Three flat copper bars run side by side over the steel floor of a battery cabinet. Two of these blocks carry them.

- Bars: 25 wide, 35 apart, undersides 30 above the floor, each with a hole of 6.6 over the block's centreline.
- Floor: 3 mm thick, with holes of 6.6 on the same line, 17.5 to each side of the middle bar.
- Up to 436 V DC between the outer bars. Keep at least 5.5 through air and 6.3 along surfaces, also to the floor.
- In a 5 kA short circuit, neighbouring bars push apart with about 50 N at each block.
- At one place, a guard stands 15 behind the centreline.
- Up to 40 °C and 95% humidity; 2,000 a year.

GPO-3, a glass-polyester laminate, insulates and holds a thread, and strip stock needs no mould at 2,000 a year. I saw it to 110 × 20 × 30. The height is the gap under the bars. The length runs 7.5 past the outer bars, and half the width leaves 5 mm to the guard.

All five holes are blind M6: three from above at 0 and ±35, two from below at ±17.5. Each thread is 17 deep and the drill's point ends at 22.5, so holes from both sides overlap in height. Staggered by 17.5, they keep 11.5 mm of laminate between them. Another 7.5 mm remains beyond each point, so no hole opens a path from bar to floor. The surface path down the side is 30.

The part in build123d (millimetres):

```python
"""Deck support."""

import math
from build123d import *

M3, M4, M5, M6, M8, M10, M12 = 3, 4, 5, 6, 8, 10, 12
PITCH = {M3: 0.5, M4: 0.7, M5: 0.8, M6: 1, M8: 1.25, M10: 1.5, M12: 1.75}  # ISO 261 coarse
DECK = 90
BAR_PITCH = 35
LOAD_Z = 120
SUPPORT_W = 20
SUPPORT_THREAD, SUPPORT_DRILL, DRILL_POINT = 17, 21, 118  # blind M6 holes
DECK_SUPPORT_L = 110
DECK_SUPPORT_FIX = BAR_PITCH / 2
CUT = Mode.SUBTRACT
SIGNS = (-1, 1)


def at_y(y):
    """Sketch plane with x across and z up; it extrudes to the front."""
    return Plane.XZ.offset(-y)


def at_z(z):
    return Plane.XY.offset(z)


def spaced(pitch, count, middle=0):
    return [middle + (k - (count - 1) / 2) * pitch for k in range(count)]


def pads(plane, w, h, spots=((0, 0),), r=0):
    with BuildSketch(plane) as sketch:
        with Locations(*spots):
            RectangleRounded(w, h, r) if r else Rectangle(w, h)
    return sketch.sketch


def outline(plane, points, r=0):
    """A polygon, given anticlockwise, with its corners rounded by r."""
    with BuildSketch(plane) as sketch:
        Polygon(*points, align=None)
        if r:
            fillet(sketch.vertices(), r)
    return sketch.sketch


def support_holes(high, fix, guard):
    """Mouths of the tapped holes, each looking out: two for the floor below, and above three for the bars. No guard is screwed to this block, so guard is empty."""
    return [Plane((s * fix, 0, 0), (1, 0, 0), (0, 0, -1)) for s in SIGNS] + [Plane((x, 0, high)) for x in (*spaced(BAR_PITCH, 3), *guard)]


length = DECK_SUPPORT_L
high = LOAD_Z - DECK
fix = DECK_SUPPORT_FIX
guard = ()

major, core = M6 / 2, (M6 - PITCH[M6]) / 2
tip = SUPPORT_DRILL + core / math.tan(math.radians(DRILL_POINT / 2))
with BuildPart() as hole:
    revolve(outline(at_y(0), [(0, 0), (0, -tip), (core, -SUPPORT_DRILL), (core, -SUPPORT_THREAD), (major, -SUPPORT_THREAD), (major, 0)]), Axis.Z)
with BuildPart() as part:
    extrude(pads(at_z(0), length, SUPPORT_W), high)
    with Locations(*support_holes(high, fix, guard)):
        add(hole.part, mode=CUT)

result = part.part
```
